One bogie of a camera dolly carries the track motor. Its inner side plate holds two wheel bearings and the motor's gearbox. Origin at the bogie's pivot, x along the track, y up, seen from the gearbox side.

- Central block against the back face: M6 threads at (±30, 28) and (±12, -28), and 8 mm dowels at (±32, 12) standing 9 mm proud.
- Pivot axle, 25 mm, passes through at the origin, and the bogie rocks on it: slightly on the rails, and by about 4° on the ramps over which the dolly is rolled onto them.
- 6004 bearings (42 x 12), flush with the back face, at (±90, -70).
- Gearbox on the front face at (-90, -70): 86 mm flange, 36 mm pilot 2.5 mm high, four M5 screws on a 74 mm circle from 0°, reaching 12 mm in.
- A fixed 24 mm cushioned post at (50, -50) takes the motor's reaction, up to 40 N m about the pivot.

Wheel load is 480 N each. Twelve a year.

The bearing seats and gearbox pilot must share one centre, so I put both in a single 15 mm plate of 6061-T6. The outline is laser-cut; holes and seats are milled.

Each bearing sits in a 42 mm bore 12 mm deep, against a 3 mm lip with a 36 mm opening. At the gearbox that opening is also the pilot's seat. The boss there grows to the flange's 86 mm, so the four M5 threads keep 3.5 mm of metal outside them. The other boss is 64 mm across.

Dowel holes locate the plate on its block, and four M6 screws only clamp it.

The post works 71 mm from the pivot, so 40 N m becomes about 570 N. Its hole is 35 mm, which leaves 5.5 mm all round, because on the ramps 4° moves the hole by 5 mm. A 25 mm hole would leave 0.5 mm, or only 0.4°: enough on the rails, but on the ramps the bogie would jam on the post and lift a wheel. The larger hole still keeps 6 mm of metal to the bearing seat.

Once the dolly stands on the rails, and before the motor drives, a split aluminium ring closes the hole to 25 mm, so that the post takes the motor's reaction. It is 34.9 mm outside and reaches 12 mm into the hole. Its two halves go in round the post from the gearbox side, each with a 4 mm ear on the plate's face and an M5 x 12 screw, at (33, -33) and (67, -33). Between the ears the bore opens to 30 mm, so that the post bears only inside the plate, on its cushion. The ring must come out again before the dolly is rolled off over the ramps. A 54 x 28 mm slot clears the pivot axle.

The part in FreeCAD (millimetres):

```python
"""Bogie drive plate."""

import math
import FreeCAD as App
import Part
from FreeCAD import Vector

WHEEL_X = 90
BOGIE_DROP, BOGIE_GAP, BOGIE_T, BOGIE_TOP, BOGIE_NECK, BOGIE_BOSS = 70, 62, 15, 37, 41, 32
LIP_D = 36
BOGIE_DOWEL, BOGIE_DOWEL_AT = (8, 80), (32, 12)  # two run through each block into both plates, and bring the bearing seats in line
TORQUE_AT, TORQUE_PLAY = (50, 50), 5.5  # a cushioned post takes the track motor's reaction, so that its bogie can't rear; the play is for the ramps, and on the rails a split ring takes it up
TORQUE_RING_SCREW = (17, 17)  # M5, one for each half of that ring, from the post's middle
CUSHION = (16, 24, 10)  # polyurethane sleeve on the head of an M10 screw
CLEARANCE = {3: 3.4, 4: 4.5, 5: 5.5, 6: 6.6, 8: 9, 10: 11, 12: 13}
GEARBOX_FLANGE = 86
GEARBOX_PCD = 74
B6004 = (20, 42, 12)  # deep groove ball bearing: d, od, b
Z = Vector(0, 0, 1)
EDGE = -0.5  # the usual lead-in chamfer


def sin(degrees):
    return math.sin(math.radians(degrees))


def cos(degrees):
    return math.cos(math.radians(degrees))


def rounded(before, corner, after, size):
    """Start, crown and end of the arc that rounds a corner."""
    back, on = (before - corner).normalize(), (after - corner).normalize()
    half = back.getAngle(on) / 2
    reach = size / math.tan(half)
    crown = corner + (back + on).normalize() * (size / math.sin(half) - size)
    return corner + back * reach, crown, corner + on * reach


def flipped(p):
    return Vector(-p.x, p.y, p.z)


def outline(*pieces):
    """A flat face within lines (start, end) and arcs (start, crown, end)."""
    edges = [(Part.LineSegment(*p) if len(p) == 2 else Part.Arc(*p)).toShape() for p in pieces]
    return Part.Face(Part.Wire(edges))


def holes(d, depth, places, into=-Z):
    return [Part.makeCylinder(d / 2, depth, place, into) for place in places]


def fit_bore(d, depth, places, into=-Z):
    """A fitting bore with a lead-in chamfer."""
    leads = [Part.makeCone(d / 2 - EDGE, d / 2, -EDGE, place, into) for place in places]
    return holes(d, depth, places, into) + leads


def dowel_holes(d, depth, places, into=-Z):
    """Blind reamed holes, drilled 2 deeper."""
    return fit_bore(d, depth, places, into) + holes(d - 0.3, depth + 2, places, into)


SIDES = (-1, 1)
BOGIE_SEATS = [(a * x, y) for a in SIDES for x, y in ((30, 28), (12, -28))]
BOGIE_DOWELS = [Vector(a * BOGIE_DOWEL_AT[0], BOGIE_DOWEL_AT[1], 0) for a in SIDES]


def bogie_outline():
    low = -BOGIE_DROP
    crotch = Vector(0, low + 12, 0)
    under = Vector(WHEEL_X - BOGIE_BOSS * sin(30), low - BOGIE_BOSS * cos(30), 0)
    tip = Vector(WHEEL_X + BOGIE_BOSS * cos(30), low - BOGIE_BOSS * sin(30), 0)
    over = Vector(WHEEL_X + BOGIE_BOSS * sin(30), low + BOGIE_BOSS * cos(30), 0)
    neck = Vector(BOGIE_NECK, low + (BOGIE_BOSS + (WHEEL_X - BOGIE_NECK) * sin(30)) / cos(30), 0)
    top = Vector(BOGIE_NECK, BOGIE_TOP, 0)

    crotch_arc = rounded(flipped(under), crotch, under, 30)
    neck_arc = rounded(over, neck, top, 24)
    top_arc = rounded(neck, top, flipped(top), 6)
    right = [
        (crotch_arc[2], under),
        (under, tip, over),
        (over, neck_arc[0]),
        neck_arc,
        (neck_arc[2], top_arc[0]),
        top_arc,
    ]
    left = [tuple(flipped(p) for p in reversed(piece)) for piece in reversed(right)]
    return outline(*right, (top_arc[2], flipped(top_arc[2])), *left, crotch_arc)


def slot(length, width):
    r = width / 2
    x = length / 2 - r
    return outline(
        (Vector(-x, -r, 0), Vector(x, -r, 0)),
        (Vector(x, -r, 0), Vector(x + r, 0, 0), Vector(x, r, 0)),
        (Vector(x, r, 0), Vector(-x, r, 0)),
        (Vector(-x, r, 0), Vector(-x - r, 0, 0), Vector(-x, -r, 0)),
    )


gearbox = True

plate = bogie_outline().extrude(Z * BOGIE_T)
cuts = [slot(54, 28).extrude(Z * BOGIE_T)]
if gearbox:  # a wider boss takes the gearbox
    boss = Part.makeCylinder(GEARBOX_FLANGE / 2, BOGIE_T, Vector(-WHEEL_X, -BOGIE_DROP, 0))
    plate = plate.fuse(boss).removeSplitter()
    middle = Vector(-WHEEL_X, -BOGIE_DROP, BOGIE_T)
    cuts += holes(5, BOGIE_T, [middle + Vector(cos(90 * k), sin(90 * k), 0) * (GEARBOX_PCD / 2) for k in range(4)])
    cuts += fit_bore(LIP_D, BOGIE_T, [middle])
    cuts += holes(CUSHION[1] + 2 * TORQUE_PLAY, BOGIE_T, [Vector(TORQUE_AT[0], -TORQUE_AT[1], BOGIE_T)])
    cuts += holes(5, BOGIE_T, [Vector(TORQUE_AT[0] + a * TORQUE_RING_SCREW[0], TORQUE_RING_SCREW[1] - TORQUE_AT[1], BOGIE_T) for a in SIDES])
axles = [Vector(a * WHEEL_X, -BOGIE_DROP, 0) for a in SIDES]
cuts += holes(LIP_D, BOGIE_T, axles, Z)
cuts += fit_bore(B6004[1], B6004[2], axles, Z)
cuts += dowel_holes(BOGIE_DOWEL[0], (BOGIE_DOWEL[1] - BOGIE_GAP) / 2 + 1, BOGIE_DOWELS, Z)
cuts += holes(CLEARANCE[6], BOGIE_T + 1, [Vector(x, y, BOGIE_T) for x, y in BOGIE_SEATS])
for tool in cuts:
    plate = plate.cut(tool)

result = plate.removeSplitter()
Part.show(result)
```
